One end of a litter drum needs a bearing journal that a hand knob can sit inside. Datum: the drum's flat end face, on its axis; positive is outward.

- Two rollers, 20 across and 7.6 wide, run under the journal at +16.1, 45 degrees to each side of the bottom. They are set for a journal radius of 68, and the base's notch around it has a radius of 69.
- The knob has a radius of 64.2 at its face, at +90, and tapers inward. A sleeve of radius 61.9 comes out of the drum to +50.
- The polypropylene drum has six slots on a radius of 92, 60 degrees apart. They are 10.9 wide and 1 mm longer radially. Behind them, at -5.5, are pilot holes for 3.5 mm screws.

The journal carries 280 N with a cat landing inside, and must stay centred whatever the materials' shrinkage. It turns slowly, ungreased, in damp and dust. 30,000 a year.

Between the knob at 64.2 mm and the rollers at 68 there is room for a thin tube only. It must stay round in damp air and run dry, which is why I choose acetal and not nylon. The tube's wall is about 2.7 mm. Inside and outside both taper by half a degree, so it leaves the injection mould without thinning at one end, and the radius is 68 where the rollers' track begins.

A flange of 105 mm radius, 2.5 mm thick, lies on the drum's end. Six cups, 10.6 mm across and 5.5 deep, reach through the slots to the screws' seats. Their flanks centre the hub and carry torque, while the slots' extra length lets acetal and polypropylene shrink by different amounts. The screw holes are 4.2 mm, so that the screws don't fight the cups.

The corner between flange and tube has a 1.3 mm radius outside and 3.8 inside, which keeps the wall even round the bend.

The part in OpenSCAD (millimetres):

```openscad
// Knob hub.

$fn = 96;

THIN = 2.5;
DRAFT = 0.6;  // degrees on hidden walls, ribs and bosses
ROUND = 1.3;  // in the outside corner between flange and tube: half the wall

HUB_R = 68;
SADDLE_X = 222.1;
ROLLER_W = 7.6;
END_X = 206;
FLANGE_R = 105;
HUB_SCREW_R = 92;
HUB_CUP = 10.6;
HUB_CUP_X = 200.5;
HUB_ANGLES = [30 : 60 : 330];
CUP_BORE = 7.4;
CUP_HOLE = 4.2;
KNOB_X = 296;
KNOB_R = 64.2;

TUBE_DRAFT = 0.5;  // degrees, inside and outside the journal
CHAMFER = 0.6;
eps = 0.01;

top = END_X + THIN;
length = KNOB_X - 0.5;
tube_r = HUB_R + tan(TUBE_DRAFT) * (SADDLE_X - ROLLER_W / 2 - END_X);  // at END_X
bore_r = KNOB_R + 1.2;  // at END_X

// Radius at height z of a drafted wall that has radius r at END_X.
function wall(r, z) = r - (z - END_X) * tan(TUBE_DRAFT);

// Arc from the drafted wall down to the level z, tangent to both.
function corner(r, z, radius, steps = 24) = [
    for (i = [0 : steps])
        let (a = 180 + TUBE_DRAFT + (90 - TUBE_DRAFT) * i / steps)
        [wall(r, z + radius) + radius / cos(TUBE_DRAFT) + radius * cos(a),
         z + radius + radius * sin(a)]
];

function reversed(points) = [for (i = [len(points) - 1 : -1 : 0]) points[i]];

// A boss or a cored hole: d across at z0, narrowing down to z1; it starts eps above z0.
module peg(d, z0, z1, draft = DRAFT) {
    translate([0, 0, z1])
        cylinder(h = z0 - z1 + eps,
                 r1 = d / 2 - (z0 - z1) * tan(draft),
                 r2 = d / 2 + eps * tan(draft));
}

module at_screws() {
    for (angle = HUB_ANGLES)
        rotate([0, 0, angle])
            translate([HUB_SCREW_R, 0, 0])
                children();
}

// The flange and the hollow journal.
module shell() {
    rotate_extrude($fn = 360)
        polygon(concat(
            [[wall(bore_r, length) + CHAMFER, length],
             [wall(bore_r, length - CHAMFER), length - CHAMFER]],
            corner(bore_r, END_X, ROUND + THIN),
            [[FLANGE_R, END_X], [FLANGE_R, top]],
            reversed(corner(tube_r, top, ROUND)),
            [[wall(tube_r, length - CHAMFER), length - CHAMFER],
             [wall(tube_r, length) - CHAMFER, length]]
        ));
}

// A flange with six cups that key into the drum's slots, and the journal;
// z runs outward from the drum's middle, and the drum's end face is at END_X.
module hub() {
    difference() {
        union() {
            shell();
            at_screws() peg(HUB_CUP, END_X, HUB_CUP_X);
        }
        at_screws() {
            peg(CUP_BORE, top, HUB_CUP_X + 2);
            peg(CUP_HOLE, top, HUB_CUP_X - eps, 0);
        }
    }
}

hub();
```
